In a robot's wrist one cheek of the fork holds a reducer. The other cheek needs a fixed stub on which the wrist can turn, with a drive shaft through its middle.

Depths are from the cheek's outer face.
- Cheek: recess 74.6 × 5, bore 58 through to 12 deep, eight M3 threads on a 66 circle.
- The wrist turns from 14.5 deep inward. It brings a bearing of 30 bore at 23 to 30, and a lip seal of 30 bore at 15 to 22.
- The reducer alone locates the wrist sideways, so this side must float.
- The drive shaft has two sealed ball bearings of 22 × 7, at 2 to 9 and 22 to 29, on either side of a collar. They must be held both ways.
- Radial load from the wrist up to 1.6 kN.
- Grease on the inner side.
- 300 a year.

A seal lip rubs on this stub and a bearing ring slides on it, so I choose C45 steel with a ground journal. Aluminium would wear there. It is turned, drilled, ground on the outer seat and blackened.

The journal is 29.99 in diameter, just under the bearing's bore, so the wrist can float. Inside is a straight 22 bore, which leaves a 4 mm wall. At 1.6 kN, acting 14.5 from the cheek, the bending stress is about 12 MPa.

A 2 mm lip at the outer end stops one shaft bearing, and a circlip in a groove behind the other holds the pair. A 57.96 spigot centres the stub in the cheek, and a 74 flange, 5 thick, fills the recess and takes eight M3 screws. Bore and spigot are turned in one chucking, and the journal is then ground true to the bore, because the drive shaft must run on the wrist's axis.

The model, in CadQuery:

```python
"""Support hub."""

import math
import cadquery as cq

SPIGOT_PLAY = 0.04
LEAD_IN, SEAL_LEAD_IN = 0.5, 1
CLEAR = {3: 3.4, 4: 4.5, 5: 5.5, 6: 6.6, 8: 9, 10: 11, 12: 13.5, 16: 18}

FLAT_OD = 74
FLAT_FT = 5
FLAT_PCD = 66
FLAT_BODY = 58
FLAT_SCREWS = 8
BEARINGS = {"608": (8, 22, 7), "6805": (25, 37, 7), "6806": (30, 42, 7)}
CIRCLIP_GROOVE = (23, -30.2, 1.1)  # DIN 472 22 x 1: diameter, height, width
SUPPORT_JOURNAL = BEARINGS["6806"][0] - 0.01
SUPPORT_HUB = [(11, -32, 0.3), (SUPPORT_JOURNAL / 2, -32, SEAL_LEAD_IN), (SUPPORT_JOURNAL / 2, -13), (16.5, -13, 0.3), (16.5, -12), (FLAT_BODY / 2 - SPIGOT_PLAY / 2, -12, LEAD_IN),
               (FLAT_BODY / 2 - SPIGOT_PLAY / 2, -FLAT_FT), (FLAT_OD / 2, -FLAT_FT, LEAD_IN), (FLAT_OD / 2, 0, LEAD_IN), (9.5, 0, 0.3), (9.5, -2), (11, -2)]


def chamfered(outline):
    """The points of a turned outline with its chamfers cut."""
    points = []
    for before, p, after in zip(outline[-1:] + outline[:-1], outline, outline[1:] + outline[:1]):
        if len(p) == 2:
            points.append(p)
        else:
            points += [tuple(p[i] + (q[i] - p[i]) * p[2] / math.dist(p[:2], q[:2]) for i in (0, 1)) for q in (before, after)]
    return points


groove_d, groove_z, groove_width = CIRCLIP_GROOVE
groove = cq.Workplane("XY", origin=(0, 0, groove_z)).circle(groove_d / 2).extrude(groove_width)

hub = (
    cq.Workplane("XZ")
    .polyline(chamfered(SUPPORT_HUB))
    .close()
    .revolve(360, (0, 0, 0), (0, 1, 0))
    .cut(groove)
    .copyWorkplane(cq.Workplane("XY"))
    .polarArray(FLAT_PCD / 2, 180 / FLAT_SCREWS, 360, FLAT_SCREWS)
    .hole(CLEAR[3])
)

result = hub
```
